On the painted steel wall of an outdoor transformer, earthing copper needs fixed connection points that stay conductive for decades. Each point takes one M12 x 20 bolt through either a 40 x 5 mm copper bar with 13.5 mm holes, a 2 mm strap or a cable lug. M12 nuts are also fitted behind the bar beside the points and need at least 20 mm of room to the wall, while a fault may send 9 kA through one point; with seven points on each transformer, 2100 are needed a year.

The contact face must stay bare beside a painted wall, so plain steel would rust under the copper. I turn the boss from 304 stainless bar, weld it to the wall and mask it when the tank is painted.

It is a cylinder 30 mm in diameter and 30 mm long. The length holds the bar far enough out for an M12 nut, 10.8 mm high, and the bolt's end behind it.

Around the bar's 13.5 mm hole the end face keeps about 520 mm² of contact, so 9 kA is 17 A/mm² for the short time of a fault. The M12 thread runs right through. A 20 mm bolt engages 15 mm behind the bar and 18 mm behind the strap, and never bottoms. Both ends have a 0.5 mm chamfer.

The model, in CadQuery:

```python
"""Earth boss."""

import cadquery as cq

EARTH_OUT = 30
EARTH_BOSS_D = 30

bore = 12
edge = 0.5

# A round piece that rises from z = 0, chamfered at both ends
result = (
    cq.Workplane("XY")
    .circle(EARTH_BOSS_D / 2)
    .extrude(EARTH_OUT)
    .faces("<Z or >Z")
    .chamfer(edge)
    .faces(">Z")
    .workplane()
    .hole(bore)
)
```
